A servo turns the base of a robot arm through a floating coupling, and this part sits on the servo's output. Measure up from the output's face. That face is 26 mm across, with a 7 mm centring recess 1.5 mm deep and eight M2.5 threads on a 22 mm circle. The coupling's middle piece is an acetal disc, 42 mm across. Its underside is 5.5 mm up, and a slot 8 mm wide and 4 mm deep runs right across it. The disc must slide along the slot and float 0.5 mm each way along the axis. A fixed plate lies flush with the output's face, and two of its screw heads, buttons 4.7 mm across at the foot, domed to about 2.8 mm at the top and 1.4 mm high, are centred 17.1 mm from the axis. Two fixed legs leave 57 mm between them. The servo stalls at 10.6 N m. Five a year, indoors.

The hub has to pass torque and nothing else, so it drives the acetal disc by a plain tongue that leaves the disc free to slide and float. It is turned from 6061, and the tongue is then milled.

The tongue is 7.96 mm wide, 4 mm high and 40 mm long. With the disc in the middle of its float, the tongue reaches 3.5 mm into the slot and ends 0.5 mm short of its floor. At stall each half pushes with about 400 N over 70 mm², near 6 MPa on average, which acetal stands.

The body is 5 mm thick under the tongue. A 6.96 mm spigot centres it on the servo. Four countersunk M2.5 screws, at 45° to the tongue, sit flush below the disc and clear the tongue's flanks by 1 mm.

Underneath, the full 40 mm diameter begins only 2 mm up. Below that the hub tapers from 32 to 26 mm, so that it turns above and inside the plate's screw heads without touching them.

The part in build123d (millimetres):

```python
"""Horn hub. Z runs up from the bench, so the output's face lies at z = 332 (BASE_HORN_Z)."""

import math
from typing import NamedTuple
from build123d import *

X, Y, Z = Vector(1, 0, 0), Vector(0, 1, 0), Vector(0, 0, 1)
LEAD_IN = 0.3
SLIDE_FIT = 0.04  # taken off a spigot
RUNNING_FIT = 0.03  # a reamer's oversize round a bought pin
PITCH = {2: 0.4, 2.5: 0.45, 3: 0.5, 4: 0.7, 5: 0.8, 6: 1, 10: 1, 12: 1, 25: 1.5}  # M10 to M25: connector threads
CLEARANCE = {2: 2.4, 2.5: 2.9, 3: 3.4, 4: 4.5, 5: 5.5, 6: 6.6, 8: 9}
HEADS = {  # diameter, height, key
    "ISO4762": {2: (3.8, 2, 1.5), 2.5: (4.5, 2.5, 2), 3: (5.5, 3, 2.5), 4: (7, 4, 3)},
    "ISO7380": {2.5: (4.7, 1.4, 1.5), 3: (5.7, 1.65, 2)},
    "ISO7045": {2: (4, 1.6, 2), 6: (12, 4.6, 6.8)},
    "TAPPING": {2: (3.8, 1.66, 2)},
    "ISO10642": {2.5: (5.6, 1.55, 1.5), 3: (6.72, 1.86, 2), 4: (8.96, 2.48, 2.5), 5: (11.2, 3.1, 3)},
}
BEARINGS = {"6708": (40, 50, 6), "6706": (30, 37, 4), "686": (6, 13, 5), "CRB3005": (30, 41, 5)}  # bore, outside, width


def at(point, out=Z, across=None):
    """A place whose z points out of a face."""
    return Location(Plane(point, z_dir=out) if across is None else Plane(point, x_dir=across, z_dir=out))


def ring(place, d, count, start=0):
    return [place * Rot(0, 0, start + 360 * k / count) * Pos(d / 2, 0, 0) for k in range(count)]


class Bore(NamedTuple):
    """A hole that runs from its mouth toward the place's -z."""
    place: Location
    d: float
    depth: float
    kind: str = "drill"  # drill, flat (flat-bottomed), ream or tap
    through: bool = True
    sink: float = 0  # diameter of a 90 degree countersink

    @property
    def core(self):
        return self.d - PITCH[self.d] if self.kind == "tap" else self.d

    @property
    def drilled(self):
        """Depth of the full diameter: a blind tap or reamer needs room under its tip."""
        return self.depth + (0 if self.through else {"tap": 3 * PITCH.get(self.d, 0), "ream": 1}.get(self.kind, 0))


def clear(places, m, depth, sunk=False):
    return [Bore(p, CLEARANCE[m], depth, sink=HEADS["ISO10642"][m][0] if sunk else 0) for p in places]


def tapped(places, m, depth, through=False):
    return [Bore(p, m, depth, "tap", through) for p in places]


def recess(places, d, depth):
    return [Bore(p, d, depth, "flat", False) for p in places]


class Servo(NamedTuple):
    """Output axis z, front face at z = 0, tail toward +x."""
    width: float
    nose: float
    tail: float
    depth: float
    horn_d: float
    horn: float  # horn face above the case
    horn_circle: float
    horn_holes: int
    horn_m: float
    case_m: float  # none in a plastic case, whose corner holes take tapping screws
    corners: tuple  # holes in the front and back faces: x at the nose, x at the tail, y
    sides: tuple = ()  # holes in both long sides: (x, depth below the front)

    def face_holes(self, back=False):
        return [at((x, s * self.corners[2], -self.depth * back), -Z if back else Z) for x in self.corners[:2] for s in (1, -1)]

    def side_holes(self, side):
        return [at((x, side * self.width / 2, -deep), side * Y) for x, deep in self.sides]

    def horn_ring(self, count=None, start=0):
        return ring(Pos(0, 0, self.horn), self.horn_circle, count or self.horn_holes, start)

    def socket(self, end):
        """Four ways (RS-485) in each end of a metal case, three (TTL) in each side of a plastic one."""
        if self.case_m:
            return at((self.tail if end > 0 else -self.nose, 0, -self.depth / 2), end * X, Z)
        return at((self.tail / 2, end * self.width / 2, 3.5 - self.depth), end * Y, X)

    @property
    def idler(self):
        return at((0, 0, -self.depth), -Z)

    @property
    def case_holes(self):
        corners = self.face_holes() + self.face_holes(True)
        if self.case_m:
            return tapped(corners + self.side_holes(1) + self.side_holes(-1), self.case_m, SERVO_THREAD) + tapped([self.idler], 3, SERVO_THREAD + 1)
        return recess(corners, TAPPING_PILOT, SERVO_THREAD + 1.5) + recess([self.idler], STUB_D + 2 * RUNNING_FIT, STUB + 0.2)


SERVO_THREAD = 5.5
HORN_PILOT = 7
TAPPING_PILOT = 1.6
STUB_D, STUB = 8, 2  # diameter and length of an idler disc's stub, which turns in the back of a plastic servo case
LARGE = Servo(33.5, 13.75, 44.75, 44, 26, 2.5, 22, 8, 2.5, 2.5, (-10.5, 41.5, 13.5), ((6, 12), (6, 32), (38, 12), (38, 32)))
FOOT_T = 8
COLUMN_H = 357
COLUMN_TOP = FOOT_T + COLUMN_H
HEAD_T = 9
HEAD_LIP = 2
HEAD_TOP = COLUMN_TOP + HEAD_T
SPINDLE_D, BASE_SEAT_D, BASE_BEARING_W = BEARINGS["6708"]
SPACER = 5
BEARING_A_Z = HEAD_TOP - HEAD_LIP - BASE_BEARING_W
BEARING_B_Z = BEARING_A_Z - SPACER - BASE_BEARING_W
DISC_T = 5
DISC_Z = BEARING_B_Z - DISC_T
CROSS_D, CROSS_T, CROSS_FLOAT, TONGUE_W, TONGUE_H = 42, 12, 0.5, 8, 4
HORN_HUB_D = 40
HORN_HUB_T = 5
HORN_HUB_BOSS = 2
HORN_HUB_CONE = 32
CROSS_Z = DISC_Z - CROSS_FLOAT - CROSS_T
HORN_HUB_Z = CROSS_Z - CROSS_FLOAT
BASE_HORN_Z = HORN_HUB_Z - HORN_HUB_T
BASE_HORN_SCREWS = ring(Pos(0, 0, HORN_HUB_Z), LARGE.horn_circle, 4, 45)
HORN_HUB_HOLES = clear(BASE_HORN_SCREWS, 2.5, HORN_HUB_T, True)


def outline(corners):
    """A face through corners (u, v) or (u, v, radius)."""
    points, runs = [Vector(*c[:2]) for c in corners], []
    for k, corner in enumerate(corners):
        here, r = points[k], corner[2] if len(corner) > 2 else 0
        back, ahead = (points[k - 1] - here).normalized(), (points[(k + 1) % len(points)] - here).normalized()
        half = math.radians(back.get_angle(ahead)) / 2
        runs.append((here + back * (r / math.tan(half)), here + (back + ahead).normalized() * (r / math.sin(half) - r), here + ahead * (r / math.tan(half))))
    edges = []
    for run, after in zip(runs, runs[1:] + runs[:1]):
        if (run[0] - run[2]).length > 1e-6:
            edges.append(Edge.make_three_point_arc(*run))
        if (run[2] - after[0]).length > 1e-6:
            edges.append(Edge.make_line(run[2], after[0]))
    return Face(Wire(edges))


def oblong(u0, u1, v0, v1, r=0):
    return [(u0, v0, r), (u1, v0, r), (u1, v1, r), (u0, v1, r)]


def along_z(corners, z0, z1, mode=Mode.ADD, place=Location()):
    return extrude(place * Pos(0, 0, z0) * outline(corners), amount=z1 - z0, dir=place.z_axis.direction, mode=mode)


def turned(profile, places=(Location(),), mode=Mode.ADD):
    """Revolves (radius, z) corners about the z of each place."""
    solid = Solid.revolve(Plane.XZ * outline(profile), 360, Axis.Z)
    return add([p * solid for p in places], mode=mode)


def drill(holes):
    tools = []
    for h in holes:
        r, core = h.d / 2, h.core / 2
        mouth = [(0, 0), (h.sink / 2, 0), (r, r - h.sink / 2)] if h.sink else [(0, 0), (r, 0)]
        if h.through or h.kind == "flat":
            end = [(r, -h.depth), (0, -h.depth)]
        else:
            end = [(r, -h.depth), (core, -h.depth)] * (core < r) + [(core, -h.drilled), (0, -h.drilled - core * math.tan(math.radians(31)))]
        tools.append(h.place * Solid.revolve(Plane.XZ * outline(mouth + end), 360, Axis.Z))
    for kind in dict.fromkeys(h.kind for h in holes):
        add([t for t, h in zip(tools, holes) if h.kind == kind], mode=Mode.SUBTRACT)


def spigot(d, z0, z1):
    """Profile of a pilot from its shoulder at z0 to its chamfered end at z1."""
    r, edge = (d - SLIDE_FIT) / 2, math.copysign(LEAD_IN, z1 - z0)
    return [(r, z0), (r, z1 - edge), (r - LEAD_IN, z1), (0, z1)]


def tongue(place):
    """Leaves a bar along the x of a place, on what stands above it."""
    for s in (1, -1):
        along_z(oblong(-CROSS_D, CROSS_D, *sorted((s * (TONGUE_W - SLIDE_FIT) / 2, s * CROSS_D))), 0, TONGUE_H, Mode.SUBTRACT, place)


HORN_HUB_PROFILE = [(0, HORN_HUB_Z + TONGUE_H), (HORN_HUB_D / 2, HORN_HUB_Z + TONGUE_H), (HORN_HUB_D / 2, BASE_HORN_Z + HORN_HUB_BOSS), (HORN_HUB_CONE / 2, BASE_HORN_Z + HORN_HUB_BOSS),
                    (LARGE.horn_d / 2, BASE_HORN_Z), *spigot(HORN_PILOT, BASE_HORN_Z, BASE_HORN_Z - 1.2)]

with BuildPart() as p:
    turned(HORN_HUB_PROFILE)
    tongue(at((0, 0, HORN_HUB_Z), Z, Y))
    drill(HORN_HUB_HOLES)

result = p.part
```
